The plunger of a small trip magnet: when a short circuit energises the coil, it jumps 2.6 mm up to a fixed pole and drives a plastic push rod ahead of it.

Interfaces, measured down from the fixed pole's face:
- Sleeve: closed end at 14.2 mm. Its moulded bore tapers from 6.8 mm where the plunger's top rests to 6.56 at the closed end.
- Fixed pole: 6.6 mm across with a 2.0 mm hole for the rod.
- Push rod: 1.8 mm nylon, 22.8 long, held in the plunger by friction. Its tip must stand 15.8 beyond the plunger's top face.
- Return spring: 2.7 mm outside, 0.25 wire, 11 coils in all, slipped over the rod. It needs 6.2 mm of length at rest and bears on the fixed pole.

The plunger must close fully on the pole, with the spring not yet solid. It sits in dry air. Yearly need: 1,500,000.

Length follows from the room: 14.2 less the 2.6 stroke leaves 11.6 mm. A diameter of 6.4 keeps 0.16 mm of clearance at the narrow end of the sleeve.

The spring has to disappear when the core meets the pole, so it sits in a cup 3.0 mm wide. At 3.6 deep, the cup plus the stroke gives the 6.2 mm wanted at rest. Closed, the spring still has 3.6 mm against 11 x 0.25 = 2.75 solid.

Below the cup a narrower socket takes the rod. It ends 7 mm down, which leaves 22.8 - 7 = 15.8 mm of rod standing out. The socket is 1.72 mm across, so the nylon is squeezed by 0.08 over 3.4 mm of length.

Low-carbon steel carries the flux well and is ductile. Cup and socket are both open to the same end and get narrower inward, so two cold-forming blows make them without cutting. Zinc keeps rust off. The lower rim has a 0.3 mm chamfer.

The model, in FreeCAD:

```python
"""Moving core. Z runs up from its top face, which rests 2.6 mm below the fixed pole's face."""

import FreeCAD as App
import Part
from FreeCAD import Vector

GRIP = 0.08
CORE_D = 6.4
CORE_L = 11.6
CUP_D = 3
CUP_DEPTH = 3.6
SOCKET_DEPTH = 7
ROD_D = 1.8
SOCKET_R = (ROD_D - GRIP) / 2
CORE_PROFILE = [(0, -CORE_L), (CORE_D / 2 - 0.3, -CORE_L), (CORE_D / 2, 0.3 - CORE_L), (CORE_D / 2, 0), (CUP_D / 2, 0),
                (CUP_D / 2, -CUP_DEPTH), (SOCKET_R, -CUP_DEPTH), (SOCKET_R, -SOCKET_DEPTH), (0, -SOCKET_DEPTH)]


def turned(profile):
    points = [Vector(r, 0, z) for r, z in profile]
    half = Part.Face(Part.makePolygon(points + points[:1]))
    return half.revolve(Vector(0, 0, 0), Vector(0, 0, 1), 360)


core = turned(CORE_PROFILE)

result = core
Part.show(result)
```
